A small robot shaped like a spider stands on eight springy legs, each replaceable alone, and this is one of them. Taking z = 0 at the body's underside and x outward from its centre, the leg is held up against a steel plate at z = 2.5, which ends at x = 15.5, by an M2.5 screw with a 6 mm washer at (12.5, 2.25), and it leaves through a slot 1.9 mm wide along x, which ends at x = 23; its foot stands on the table at (57, 10.6, -34.5), and it must stay inside x = 70 and below z = 10 under the hat's brim. The foot may have to carry 4.1 N when a hand leans on the robot, a motor shakes it at 92 Hz with about 0.3 N, and ten are needed a year for dry rooms.

The slot admits 1.5 mm wire with 0.2 mm on each side. The worst moment is at the plate's edge: 4.1 N × 43 mm = 176 N·mm. On a section modulus of 0.33 mm³ that is about 530 MPa. Soft stainless wire would stay bent; half-hard 304 yields at roughly 700 MPa and can still be bent by hand. It also needs no plating in a dry room.

The root ends in an eye of 280°, 3 mm inside, which passes the M2.5 screw and is pressed up by the washer. From there the wire runs straight along the slot, turns down to a hip at x = 26, rises to a knee 4 mm above the underside, falls outward to an ankle at x = 62 and slants back in to the foot. That gives the spider's stance and keeps well below the brim.

The bends have radii of 3 mm, and 5 mm at the hip. Tumbling rounds the cut ends.

The part in CadQuery (millimetres):

```python
"""Right second leg."""

import math
import cadquery as cq

GROUND_CLEARANCE = 34.5
CAP_FLOOR = 2.5
WIRE_D = 1.5
EYE_AT, EYE_R, EYE_ANGLE = 12.5, 2.25, 280
ROOT_AT = 18  # where the wire turns down out of the floor
HIP_AT, HIP_Z = 26, -4
LEG_RADII = (3, 5, 3, 3)  # root, hip, knee, ankle
LEGS = {"front": (54, -1), "second": (84, -1), "third": (100, 1), "rear": (130, 1)}  # root's bearing and side of the eye, alike left and right
LEG_SHAPES = {  # knee and ankle (x, y, height above the table), foot (x, y), in the robot's own axes: its front is -x, its left -y; leg_corners turns them to the leg's x; each leg is bent to a shape of its own
    ("front", "left"): ((-20.5, -45, 39), (-26, -53.5, 27), (-29, -35.5)),
    ("second", "left"): ((-1.5, -47, 37), (-2.5, -60, 31.5), (-8, -56)),
    ("third", "left"): ((15.5, -45.5, 33.5), (16, -54.5, 22.5), (12, -47.5)),
    ("rear", "left"): ((35, -37.5, 37), (45, -38.5, 24), (41, -28)),
    ("front", "right"): ((-33.5, 37, 38), (-42, 45, 28), (-41.5, 30)),
    ("second", "right"): ((-7.5, 48.5, 38.5), (-13.5, 61, 29), (-16.5, 55.5)),
    ("third", "right"): ((7.5, 48, 38.5), (10, 60.5, 28), (7, 55)),
    ("rear", "right"): ((29.5, 41.5, 39), (38, 48, 30), (36, 34)),
}
SIDES = {"left": 1, "right": -1}


def polar(radius, angle):
    return cq.Vector(radius * math.cos(math.radians(angle)), radius * math.sin(math.radians(angle)), 0)


def bent_line(corners, radii):
    """Straights and bends in turn through the corners, as edges."""
    edges, start = [], corners[0]
    for before, corner, after, radius in zip(corners, corners[1:], corners[2:], radii):
        into, out = (corner - before).normalized(), (after - corner).normalized()
        setback = radius * math.tan(into.getAngle(out) / 2)
        bend_start, bend_end = corner - into * setback, corner + out * setback
        edges += [cq.Edge.makeLine(start, bend_start), cq.Edge.makeTangentArc(bend_start, into, bend_end)]
        start = bend_end
    return [*edges, cq.Edge.makeLine(start, corners[-1])]


def leg_place(name, side):
    return cq.Location((0, 0, 0), (0, 0, 1), 180 + SIDES[side] * LEGS[name][0])


def eye_centre(name, side):
    return cq.Vector(EYE_AT, SIDES[side] * LEGS[name][1] * EYE_R, 0)


def leg_corners(name, side):
    """The wire's centre line from the eye to the foot, as corners; its root runs along +x. All feet stand on the table."""
    to_leg = leg_place(name, side).inverse
    knee, ankle, foot = (
        cq.Vector(*(to_leg * cq.Location(cq.Vector(*at) - cq.Vector(0, 0, GROUND_CLEARANCE))).toTuple()[0])
        for at in LEG_SHAPES[name, side]
    )
    lean = (foot - ankle).getAngle(cq.Vector(0, 0, -1))
    level = CAP_FLOOR - WIRE_D / 2
    return [
        cq.Vector(EYE_AT, 0, level),
        cq.Vector(ROOT_AT, 0, level),
        cq.Vector(HIP_AT, 0, HIP_Z),
        knee,
        ankle,
        foot + cq.Vector(0, 0, WIRE_D / 2 * math.sin(lean)),
    ]


def leg_path(name, side):
    """The eye, then straights and bends in turn, as edges in the order of the wire."""
    corners, turn = leg_corners(name, side), SIDES[side] * LEGS[name][1]
    centre = eye_centre(name, side) + cq.Vector(0, 0, corners[0].z)
    eye = cq.Edge.makeThreePointArc(*(centre + polar(EYE_R, -turn * (90 + back)) for back in (EYE_ANGLE, EYE_ANGLE / 2, 0)))
    return [eye, *bent_line(corners, LEG_RADII)]


name = "second"
side = "right"

edges = leg_path(name, side)
leg = (
    cq.Workplane(cq.Plane(origin=edges[0].startPoint(), normal=edges[0].tangentAt(0)))
    .circle(WIRE_D / 2)
    .sweep(cq.Wire.assembleEdges(edges))
)

result = leg
```
